A toy's camera arm is raised through a slipping clutch. This part is the clutch's output side and drives the arm.

Datum: a shoulder on the steel shaft, where it steps from 1.9 down to 1.5 mm. Your part sits on the 1.5 mm end, against the shoulder, and turns with the shaft. Going away from the shoulder, the arm's toothed sector lies from 1.5 to 3.6 mm and the housing wall at 3.9 mm. The sector belongs to a 32-tooth wheel, module 0.5, 20°, with a profile shift of −0.4. Its centre is 10 mm from the shaft, and the arm needs a 4:1 step.

On the shoulder's side, a loose gear is pressed against your face by a spring: 1.5 N at rest, rising by 0.8 N per mm. That gear's face will be matched to yours. The two should slip at about 5.5 mN m, either way. One per toy, 100,000 a year.

A 4:1 step from 32 teeth means 8 teeth. With a +0.4 profile shift they suit the 10 mm centres. Slip limits the tooth force to 5.5 / 2 = 2.75 N, so moulded acetal is ample, and it slides well when the clutch ratchets.

The clutch face is a disc of 7 mm, 1 mm thick, with six radial ridges. They are 0.4 mm high with 30° flanks on both sides, so it slips equally either way. Lifted over them, the spring gives 1.8 N. At a mean radius of 2.8 mm and friction of 0.25, the torque is 1.8 × 2.8 × tan 44° = 4.9 mN m. Rubbing at the spring adds some. The total has to be tested.

The disc ends 0.5 mm short of the sector, which passes under its rim. The teeth run on to 3.75 mm, 0.15 mm from the wall. The bore is 1.45 mm, a press fit on the shaft.

CAD program (CadQuery, mm):

```python
"""Clutch pinion. The pinion that drives the arm, with the clutch disc at z = 0, against the shaft's shoulder. Away from the shoulder is -z."""

import math
import cadquery as cq

MODULE = 0.5
PINION = 8
SHIFT = 0.4
BACKLASH = 0.1
ADDENDUM, PINION_ADDENDUM, DEDENDUM = 1.1, 0.9, 1.35  # long teeth: pinion and sector keep a contact ratio of 1.2 with the play in the shaft's and the arm's bearings taken up
PIVOT_D = 1.5
PLAY = 0.15
PRESS = 0.05
MESH_ANGLE = -75
CLUTCH_X = -0.4
LIFT_X = 4.3
DETENT_R, DETENT_H, DETENT_RAMP = (2.3, 3.3), 0.4, 30


def slope(degrees):
    return math.tan(math.radians(degrees))


def gear_outline(teeth, shift, phase=0.0):
    """An involute gear with a tooth at the angle phase. A pinion's tips are shortened, to keep a land."""
    pitch, alpha = MODULE * teeth / 2, math.radians(20)
    base, root = pitch * math.cos(alpha), pitch + MODULE * (shift - DEDENDUM)
    tip = pitch + MODULE * (shift + (PINION_ADDENDUM if teeth == PINION else ADDENDUM))
    involute = lambda a: math.tan(a) - a
    half = lambda r: (MODULE * (math.pi / 2 + 2 * shift * math.tan(alpha)) - BACKLASH / 2) / (2 * pitch) + involute(alpha) - involute(math.acos(min(base / r, 1)))
    low = max(base, root)
    middle = (low + tip) / 2

    def at(r, side, n):
        angle = math.radians(phase + 360 * n / teeth) + side * half(r)
        return r * math.cos(angle), r * math.sin(angle)

    outline = cq.Workplane("XY").moveTo(*at(low, -1, 0))
    for k in range(teeth):
        outline = (
            outline.threePointArc(at(middle, -1, k), at(tip, -1, k))
            .lineTo(*at(tip, 1, k))
            .threePointArc(at(middle, 1, k), at(low, 1, k))
        )
        if root < base:
            outline = outline.lineTo(*at(root, 1, k)).lineTo(*at(root, -1, k + 1))
        if k < teeth - 1:
            outline = outline.lineTo(*at(low, -1, k + 1))
    return outline.close()


def detents():
    """Six radial ridges on z = 0."""
    inner, outer = DETENT_R
    run = DETENT_H / slope(DETENT_RAMP)
    foot = 0.2 + run
    ridge = (
        cq.Workplane("YZ", origin=(inner, 0, 0))
        .polyline([(-foot, 0), (foot, 0), (foot - run, DETENT_H), (run - foot, DETENT_H)])
        .close()
        .extrude(outer - inner)
    )
    ridges = ridge
    for a in range(60, 360, 60):
        ridges = ridges.add(ridge.rotate((0, 0, 0), (0, 0, 1), a))
    return ridges.combine()


result = (
    cq.Workplane("XY")
    .circle(7 / 2)
    .extrude(-1)
    .union(detents())
    .union(gear_outline(PINION, SHIFT, 180 + MESH_ANGLE).extrude(-(CLUTCH_X + LIFT_X - PLAY)))
    .faces("<Z")
    .workplane(origin=(0, 0, 0))
    .hole(PIVOT_D - PRESS)
)
```
